- The rear middle plate of an arch that is both a drone's landing gear and the frame of its camera gimbal.
- Datum: the camera's roll axis; X across, H up.
- Leg plates lap on it, with M3 screws at X ±86, H 169 and X ±96, H 199.
- A bridge above takes M3 screws at X ±55 and ±78, H 212.
- Roller axles with M3 ends: two at X ±30.6, H 132.5; two at X ±66, H 155.6, which must shift 0.4 mm to be set.
- The roll servo passes through: case 40 x 20 mm, centred at X 10, H 180, with M3 holes 48 x 10 mm apart. It must slide 0.6 mm up and down to set its gear.
- Landing: 250 N upward on each leg plate, at X ±223.
- 200 a year, outdoors.

The leg joints decide the material. On landing, 250 N acts about 132 mm outside the lap screws, a moment of 33 N m. The two screws are 32 mm apart, so each takes about 1 kN. On a 3 mm screw in a 2 mm plate that is some 170 MPa of bearing pressure. G10 bears about 240 MPa on edge; phenolic sheet would have little or nothing in hand. So the plate is 2 mm G10, routed.

The outline is 204 mm wide and runs up to H 216, with two small lugs below that reach round the lower axles. The upper axles get 3.8 mm holes, in which an M3 screw can shift 0.4 mm each way.

The servo's window is 40.4 x 21.6 mm: its case with 0.2 mm of play each side, plus the 0.6 mm slide up and down. Its four screw holes are slots with the same travel. Windows elsewhere take out material between the joints to save mass.

The model, in build123d:

```python
"""Rear centre plate, drawn flat. The origin is on the roll axis, Y is the height H, and Z runs forward from the rear face."""

from math import cos, radians, sin
from build123d import *

THIN = 2
M3_CLEAR = 3.2
M3_SET = 3.8  # a hole in which a screw slides 0.4 each way, to set an upper roller axle
ARCH_TOP, ARCH_BOTTOM, CENTRE_HALF_W, ROLLER_LUG_R = 216, 136, 102, 6.5
LAP_SPACERS = ((86, 169), (96, 199))
FRONT_WINDOWS = (((-26, 154, 2), (26, 154, 2), (0, 174, 2)), ((9, 185, 2), (52, 152, 2), (78, 177, 2), (74, 185, 2)), ((42, 192, 3), (82, 192, 3), (82, 205, 3), (42, 205, 3)))
REAR_WINDOWS = (((-26, 149, 2), (26, 149, 2), (0, 165, 2)), ((42, 185, 2), (42, 160, 2), (52, 152, 2), (78, 177, 2), (74, 185, 2)), FRONT_WINDOWS[2])
BRIDGE_T = 8
BRIDGE_SCREWS = (55, 78)
SERVO = (40, 20, 37)
SERVO_AXIS = 10
SERVO_HOLES = (48, 10)
SERVO_PLAY = 0.4
SERVO_SET = 0.6
ROLL_MODULE = 1.25
ROLL_PINION_TEETH = 31
ROLL_TEETH = 257
ROLL_CENTRES = ROLL_MODULE * (ROLL_PINION_TEETH + ROLL_TEETH) / 2
YOKE_R = 162
TRACK_R = 143
ROLLER_D = 14
LOW_ROLLER_ANGLE = 13
HIGH_ROLLER_ANGLE = 23
SERVO_MID = SERVO[0] / 2 - SERVO_AXIS
SERVO_SCREWS = [(SERVO_MID + a * SERVO_HOLES[0] / 2, b * SERVO_HOLES[1] / 2) for a in (-1, 1) for b in (-1, 1)]


def polar(radius, angle):
    return radius * cos(radians(angle)), radius * sin(radians(angle))


def from_top(radius, angle):
    return polar(radius, 90 - angle)


def both_sides(points):
    return [(side * p[0], *p[1:]) for side in (1, -1) for p in points]


LOW_ROLLER = from_top(TRACK_R - ROLLER_D / 2, LOW_ROLLER_ANGLE)
HIGH_ROLLER = from_top(YOKE_R + ROLLER_D / 2, HIGH_ROLLER_ANGLE)


def rounded(corners):
    """A polygon from (x, y, corner radius)."""
    with BuildSketch() as outline:
        Polygon(*[c[:2] for c in corners], align=None)
        for x, y, radius in corners:
            if radius:
                fillet(outline.vertices().sort_by_distance((x, y, 0))[0], radius)
    return outline.sketch


def holes(points, diameter):
    with Locations(*points):
        Circle(diameter / 2, mode=Mode.SUBTRACT)


def trim_slots(points, width, trim):
    """Slots along Y, in which a screw slides by trim each way."""
    with Locations(*points):
        SlotCenterToCenter(2 * trim, width, rotation=90, mode=Mode.SUBTRACT)


def centre_outline(windows):
    x, h = LOW_ROLLER
    lug = [(x - 2 * ROLLER_LUG_R, ARCH_BOTTOM, 4), (x - ROLLER_LUG_R + 1, h - ROLLER_LUG_R, 5), (x + ROLLER_LUG_R - 1, h - ROLLER_LUG_R, 5), (x + 2 * ROLLER_LUG_R, ARCH_BOTTOM, 4)]
    corners = [*lug, (CENTRE_HALF_W - 30, ARCH_BOTTOM, 10), (CENTRE_HALF_W, ARCH_BOTTOM + 32, 10), (CENTRE_HALF_W, ARCH_TOP, 4)]
    with BuildSketch() as outline:
        add(rounded(corners + [(-x, h, r) for x, h, r in corners[::-1]]))
        holes(both_sides([LOW_ROLLER, *LAP_SPACERS, *[(x, ARCH_TOP - BRIDGE_T / 2) for x in BRIDGE_SCREWS]]), M3_CLEAR)
        holes(both_sides([HIGH_ROLLER]), M3_SET)
        add(rounded(windows[0]), mode=Mode.SUBTRACT)
        for window in windows[1:]:
            add(rounded(window), mode=Mode.SUBTRACT)
            add(rounded([(-x, h, r) for x, h, r in window]), mode=Mode.SUBTRACT)
    return outline.sketch


with BuildPart() as plate:
    with BuildSketch():
        add(centre_outline(REAR_WINDOWS))
        with Locations((SERVO_MID, ROLL_CENTRES)):
            RectangleRounded(SERVO[0] + SERVO_PLAY, SERVO[1] + SERVO_PLAY + 2 * SERVO_SET, 2.2, mode=Mode.SUBTRACT)
        trim_slots([(x, ROLL_CENTRES + h) for x, h in SERVO_SCREWS], M3_CLEAR, SERVO_SET)
    extrude(amount=THIN)

result = plate.part
```
